This cover closes the upper half of a 249 g camera drone, 150,000 a year. It carries no flight load, only handling. Datum: x runs to the tail, z up, y = 0 in the middle; sizes in mm.
- Ends at x -80.5 and 68.
- Meets the frame at z 40.3 at the nose, 45.8 at x -55, 46.6 at 9, 48.3 at 33, 42 at 38 and 40.6 at the tail. Frame tabs stand 1.5 inside it at x -42, -20 and 12.
- Screws from below: 1.7 at (-52, ±21.3, 53.9) and (60, ±26, 39.5); 1.4 at (-4, ±20, 44.1).
- Clear a 17 square antenna, top at z 60.7, at x -27.
- Rotor tips pass at z 62 near (-65, ±21).
- Windows: nose, 31.2 wide, z 42.3 to 52.6; one each side near x -71; upward camera at x -62; light strip 20 x 2.8 at x 30.5.
- Warm air leaves near the tail.
- A battery 36.8 wide slides through the tail, its head reaching z 49.

Mass decides the wall: 0.9 mm nominal, in injection-moulded PC-ABS, which is tough enough for handling at that thickness. The melt has a long way to go, so the spine and cheeks are up to 0.3 mm thicker and lead it. Near the nose the cheeks are thicker still: outside they tuck in below z 46.5, but inside they run straight down so that the core can leave. Just behind the nose wall they reach a little over 2 mm at that height, and can show a sink mark there. Inside corners between the end walls and the skin have a 0.5 mm radius.

All six screws come from below, so the outside shows none. They bite into drafted posts, 3 to 3.6 mm across at the tip. Between them, three tabs a side reach 1.5 mm into the frame; with the frame's own tabs they keep the thin edges in line.

The nose wall is 2 mm thick. That gives the front window a recess 1.1 mm deep at its lower edge and 0.9 mm at its upper, as the nose leans back by 1 degree, with a ledge behind it to bond to. The other windows sit in plain openings and bond from inside. Three slots on each shoulder let the warm air out, and the tail is cut to the battery's outline with a chamfered mouth.

CAD program (FreeCAD, mm):

```python
"""Top cover."""

import math
import FreeCAD as App
import Part
from FreeCAD import Vector

WALL = 0.9
DRAFT = 0.7  # degrees, on bosses and ribs
SHUT_OFF = 3.5  # degrees, on the edges along which a mould's halves shut on each other
COVE = 0.5
NOSE_X, TAIL_X = -80.5, 68
COVER_ROWS = [
    (-81, 16.6, 2.2, 46.5, 14.3, 51.8, 11.3, 53.9, 6, 54.1, 54.2),
    (-77, 20.2, 1.9, 46.5, 18.1, 53.2, 14.3, 55.9, 7, 56.5, 56.6),
    (-72, 23.3, 1.2, 46.5, 21.8, 55.4, 17.5, 58.1, 9, 58.9, 59.1),
    (-65, 26, 0.5, 46.5, 24.9, 58.4, 20, 60.6, 10, 61.2, 61.5),
    (-55, 26.9, 0.2, 46.5, 25.6, 58.8, 21, 61.9, 11, 63, 63.3),
    (-42, 26.8, 0.1, 44, 25.5, 58.8, 21, 62.4, 11, 64, 64.3),
    (-28, 26, 0.1, 44, 24.8, 58.6, 20.5, 62, 11, 64.2, 64.6),
    (-15, 24.3, 0.1, 43.5, 24.1, 48.5, 20, 59.3, 10, 64.2, 64.8),
    (9, 23.6, 0.1, 43, 23.4, 48.4, 19, 59, 10, 64.2, 64.9),
    (33, 23.6, 0.1, 40, 23.3, 50, 18, 58.8, 10, 63.4, 64),
    (48, 33, 0.1, 38.5, 32.8, 44.2, 17.5, 57.9, 9.5, 61.8, 62.4),
    (57, 33, 0.1, 38.5, 32.8, 43.8, 16.5, 56.8, 9, 60, 60.6),
    (63, 31.6, 0.1, 38.5, 31.4, 43.4, 16, 53.8, 9, 56.8, 57.4),
    (69, 27, 0.1, 38.5, 26.8, 43, 16, 51, 9, 52.6, 53),
]
COVER_EXTRA = [(-81, 0.1, 0.3, 0.3), (-62, 0.15, 0.1, 0.1), (-24, 0.2, 0.05, 0.1), (-15, 0.2, 0, 0.1), (30, 0.15, 0, 0.1), (38, 0.1, 0.05, 0.05), (69, 0.05, 0.05, 0.05)]
SEAM = [(-84, 40.3), (-67, 40.3), (-63, 41.8), (-55.5, 45.8), (-30, 46), (9, 46.6), (33, 48.3), (38, 42), (48, 41), (72, 40.6)]
NOSE_WINDOW = [(-10.6, 52.6), (10.6, 52.6), (15.6, 47), (13.4, 42.3), (-13.4, 42.3), (-15.6, 47)]  # y, z
NOSE_WALL = 2.0
TAIL_WALL = 1.1
NOSE_PANE = 1.1
TEARDROP = [(-76.3, 52.2), (-72.5, 55.7), (-65.2, 57.8), (-67.6, 51.4), (-71.8, 49.2)]  # x, z
OVAL_X, OVAL = -62, (6.2, 5.2)
STRIP_X, STRIP = 30.5, (2.8, 20)
VENT_SLOTS = [[(34.5, 16), (40.2, 16), (40, 24), (35.6, 21.6)], [(41.3, 16), (45.8, 16), (53.4, 24.4), (41.1, 24.4)], [(47.2, 15.8), (54.5, 15.4), (59, 23.2), (54.4, 23.7)]]
DECK_Z = 20.6
CARRIER_LOW, CARRIER_HIGH = 43.2, 53
SIDE_SCREWS = [(-4, y) for y in (-20, 20)]
COVER_TABS = [(-34, 25.4), (4, 22.6), (22, 22.6)]
TAB_H = 1.5
COVER_SCREWS = [(x, side * y, z) for x, y, z in ((-52, 21.3, CARRIER_HIGH), (60, 26, 39.5)) for side in (-1, 1)]
BATTERY_W = 36.8
BATTERY_Z = (DECK_Z, 31, 42.5)
BATTERY_HEAD = (48.5, 29, 49)
LATCH_Y = 19.8
LATCH_Z = (23.6, 30.6)
LATCH_T = 2.1
SMALL, LARGE = (1.1, 1.6, 3.1), (1.35, 1.9, 3.5)


def tan(degrees):
    return math.tan(math.radians(degrees))


def post(x, y, z0, z1, d, draft=DRAFT):
    """A round boss or core that grows from z0 to z1, where it is d across."""
    h = abs(z1 - z0)
    cone = Part.makeCone(d / 2 + h * tan(draft), d / 2, h, Vector(x, y, z0), Vector(0, 0, z1 - z0))
    # turned to keep its seam away from the edges that run along the skin
    return cone.rotated(Vector(x, y, 0), Vector(0, 0, 1), 53)


def hole(x, y, z0, z1, d):
    return Part.makeCylinder(d / 2, z1 - z0, Vector(x, y, z0))


def rib(x0, x1, y0, y1, z0, z1, draft=DRAFT):
    """A drafted block that grows from z0 to z1, where it has the sizes given."""
    wires = []
    for g, z in ((abs(z1 - z0) * tan(draft), z0), (0, z1)):
        corners = [Vector(x0 - g, y0 - g, z), Vector(x1 + g, y0 - g, z), Vector(x1 + g, y1 + g, z), Vector(x0 - g, y1 + g, z)]
        wires.append(Part.makePolygon(corners + corners[:1]))
    return Part.makeLoft(wires, True, True)


def softened(points, reach):
    """A closed outline through these corners, each blended over about its reach (0 leaves it sharp)."""
    points = [Vector(p) for p in points]
    reach = reach if isinstance(reach, list) else [reach] * len(points)

    def toward(k, step):
        way = points[(k + step) % len(points)] - points[k]
        return points[k] + way * (0.48 * reach[k] / math.hypot(reach[k], 0.48 * way.Length))

    edges = []
    for k, corner in enumerate(points):
        if reach[k]:
            blend = Part.BezierCurve()
            blend.setPoles([toward(k, -1), corner, toward(k, 1)])
            edges.append(blend.toShape())
        edges.append(Part.LineSegment(toward(k, 1), toward((k + 1) % len(points), -1)).toShape())
    return Part.Wire(edges)


def grown(points, by):
    """A convex outline's corners, with every side moved outward."""
    turn = math.copysign(1, sum(a[0] * b[1] - b[0] * a[1] for a, b in zip(points, points[1:] + points[:1])))
    out = []
    for before, corner, after in zip(points[-1:] + points, points, points[1:] + points[:1]):
        n1, n2 = [Vector(b[1] - a[1], a[0] - b[0], 0).normalize() * turn for a, b in ((before, corner), (corner, after))]
        move = (n1 + n2) * (by / (1 + n1.dot(n2)))
        out.append((corner[0] + move.x, corner[1] + move.y))
    return out


def prism(axis, points, start, end, reach=0):
    """An outline drawn on the two other axes, in their order, and run along this one."""
    k = "XYZ".index(axis)
    spots = [(*p[:k], start, *p[k:]) for p in points]
    return Part.Face(softened(spots, reach)).extrude(Vector(*((end - start) * (i == k) for i in range(3))))


def stations(rows, count):
    """Rows at even steps, on curves that pass through the given ones and never overshoot them."""
    rates = [[(v - u) / (b[0] - a[0]) for u, v in zip(a, b)] for a, b in zip(rows, rows[1:])]
    slopes = [rates[0], *([2 * p * q / (p + q) if p * q > 0 else 0 for p, q in zip(a, b)] for a, b in zip(rates, rates[1:])), rates[-1]]
    out = []
    for i in range(count):
        x = rows[0][0] + (rows[-1][0] - rows[0][0]) * i / (count - 1)
        k = max(j for j in range(len(rows) - 1) if rows[j][0] <= x + 1e-9)
        h = rows[k + 1][0] - rows[k][0]
        t = (x - rows[k][0]) / h
        out.append([(1 + 2 * t) * (1 - t) ** 2 * a + t * (1 - t) ** 2 * h * p + t * t * (3 - 2 * t) * b + t * t * (t - 1) * h * q
                    for a, b, p, q in zip(rows[k], rows[k + 1], slopes[k], slopes[k + 1])])
    return out


def skin(sections, reach, inset=0):
    """A symmetric body lofted through half sections (points from its open side to its middle line), moved in by inset."""
    wires = []
    for k, half in enumerate(sections):
        behind, ahead = sections[max(k - 1, 0)], sections[min(k + 1, len(sections) - 1)]
        rising = math.copysign(1, half[-1].z - half[0].z)
        normals = [Vector(0, b.z - a.z, a.y - b.y).normalize() * rising for a, b in zip(half, half[1:])]
        normals = [normals[0], *normals, Vector(0, -normals[-1].y, normals[-1].z)]
        moved = []
        for j, corner in enumerate(half):
            run = (ahead[j] - behind[j]) * (1 / (ahead[j].x - behind[j].x))
            n1, n2 = normals[j], normals[j + 1]
            t1, t2 = [inset * math.hypot(1, run.dot(n)) for n in (n1, n2)]
            moved.append(corner - (n1 + n2) * ((t1 + t2) / (n1 + n2).Length ** 2) - (n1 - n2) * ((t1 - t2) / ((n1 - n2).Length ** 2 + 0.1)))
        other = [Vector(p.x, -p.y, p.z) for p in moved[-2::-1]]
        wires.append(softened(moved + other, reach + reach[-2::-1]))
    return Part.makeLoft(wires, True, False, False, 8)


def both(solid):
    return [solid, solid.mirror(Vector(0, 0, 0), Vector(0, 1, 0))]


def end_edges(room, end):
    """Where the wall at a room's front (0) or rear (-1) meets its skin."""
    flats = [f for f in room.Faces if isinstance(f.Surface, Part.Plane)]
    return sorted(flats, key=lambda f: f.CenterOfMass.x)[end].Edges


def cover_skin(inset=0):
    sections = []
    for (x, w, tuck, z, *up, crown), (_, *extra) in zip(stations(COVER_ROWS, 41), stations(COVER_EXTRA, 41)):
        roof, slope, cheek = [more * min(inset / WALL, 1) for more in extra]
        widest = w - tuck + 0.08 - cheek if inset else w  # the inside doesn't follow the tuck, so that the core can leave
        foot = widest + 0.12 if inset else w - tuck
        corners = [(foot, z - 7), (widest, z), (up[0] - cheek, up[1] - slope / 2), (up[2] - slope / 2, up[3] - slope), (up[4], up[5] - roof), (0, crown - roof)]
        sections.append([Vector(x, *p) for p in corners])
    return skin(sections, [0, 2.5, 1.4, 4, 8, 8], inset)


def above_seam():
    return prism("Y", [*SEAM, (SEAM[-1][0], 80), (SEAM[0][0], 80)], -60, 60)


def seam_tab(x, y, root):
    """A rib of one shell, grown from the height root, whose chamfered tip stands past the seam."""
    seam = next(z0 + (z1 - z0) * (x - x0) / (x1 - x0) for (x0, z0), (x1, z1) in zip(SEAM, SEAM[1:]) if x0 <= x < x1)
    way = math.copysign(1, seam - root)
    tip, shoulder = seam + way * TAB_H, seam - way * 0.3
    step = prism("X", [(y, shoulder), (y, tip - way * 0.8), (y - 0.8, tip + way * 0.8), (40, tip + way * 0.8), (40, shoulder)], x - 2, x + 2)
    return both(rib(x - 0.45, x + 0.45, y - 1.1, 30, root, tip, 0.5).cut(step))


def between_ends(nose=0, tail=0):
    """From the nose's face to the tail's, each drafted from the seam."""
    lean = 30 * tan(1)
    return prism("Y", [(NOSE_X + nose - lean / 3, 30), (TAIL_X - tail + lean / 3, 30), (TAIL_X - tail - lean, 70), (NOSE_X + nose + lean, 70)], -50, 50)


def nose_opening(by, x0, x1):
    return prism("X", grown(NOSE_WINDOW, by), x0, x1, 3)


def teardrop_opening():
    return prism("Y", TEARDROP, -11, -35, [1.4, 4, 1, 3, 3])


def oval_opening():
    oval = Part.Ellipse(Vector(OVAL_X, 0, 56), *OVAL)
    return Part.Face(Part.Wire([oval.toShape()])).extrude(Vector(0, 0, 14))


def strip_opening():
    long, wide = STRIP
    box = Part.makeBox(long, wide, 13, Vector(STRIP_X - long / 2, -wide / 2, 57))
    return box.makeFillet(long / 2 - 0.2, [e for e in box.Edges if e.BoundBox.ZLength > 1])


def vent_openings():
    return [prism("Z", [(x, side * y) for x, y in slot], 46, 66, 1) for slot in VENT_SLOTS for side in (-1, 1)]


def battery_way(reach=5):
    """The opening in the tail that the battery slides through, with its chamfer."""
    half, head = BATTERY_W / 2 + 0.3, BATTERY_HEAD[1] / 2 + 0.3
    top, crown = BATTERY_Z[2] + 0.4, BATTERY_HEAD[2] + 0.3
    jamb = [(LATCH_Y + LATCH_T + 0.2 + (z - LATCH_Z[0]) * tan(SHUT_OFF), z) for z in (DECK_Z, SEAM[-1][1] + 0.1)]
    side = [*jamb, (jamb[1][0] - 0.1, 41), (half + 0.4, 41.2), (half + 0.3, top), (head + (crown - top) * tan(SHUT_OFF), top), (head, crown)]
    outline = [*side, *((-y, z) for y, z in side[::-1])]
    wires = []
    for x, by in ((-2.6, 0), (-0.75, 0), (0.25, 1), (reach, 1)):
        corners = [Vector(TAIL_X + x, y, z) for y, z in grown(outline, by)]
        wires.append(Part.makePolygon(corners + corners[:1]))
    return Part.makeLoft(wires, True, True)


room = cover_skin(WALL).common(between_ends(NOSE_WALL, TAIL_WALL)).Solids[0]
for end in (0, -1):
    room = room.makeFillet(COVE, sorted(end_edges(room, end), key=lambda e: e.CenterOfMass.z)[1:])

upper = above_seam()
cover = cover_skin().common(between_ends()).common(upper).cut(room)

# tabs and bosses are rooted halfway into the wall
tabs = [tab for x, y in COVER_TABS for tab in seam_tab(x, y, 64)]
bosses = [post(x, y, 66, CARRIER_LOW + WALL, 3) for x, y in SIDE_SCREWS]
for x, y, z in COVER_SCREWS:
    bosses.append(post(x, y, 66, z + (WALL if x < 0 else 0), 3.6).common(upper))
mid_wall = cover_skin(WALL / 2)
cover = cover.fuse([part.common(mid_wall) for part in tabs + bosses])

for x, y in SIDE_SCREWS:
    cover = cover.cut(hole(x, y, CARRIER_LOW, CARRIER_LOW + 5.4, SMALL[0]))
for x, y, z in COVER_SCREWS:
    foot = z + (WALL if x < 0 else 0)
    if x > 0:  # these stand past the seam
        cover = cover.fuse(post(x, y, foot + 3, foot, 3.5))
    cover = cover.cut(hole(x, y, foot, foot + 6, LARGE[0]))

cover = cover.cut(nose_opening(0, NOSE_X - 2, NOSE_X + NOSE_PANE))
cover = cover.cut(nose_opening(-1.6, NOSE_X, NOSE_X + 3))
cover = cover.cut(both(teardrop_opening()))
cover = cover.cut([oval_opening(), strip_opening(), *vent_openings()])
cover = cover.cut(battery_way())

result = cover
Part.show(result)
```
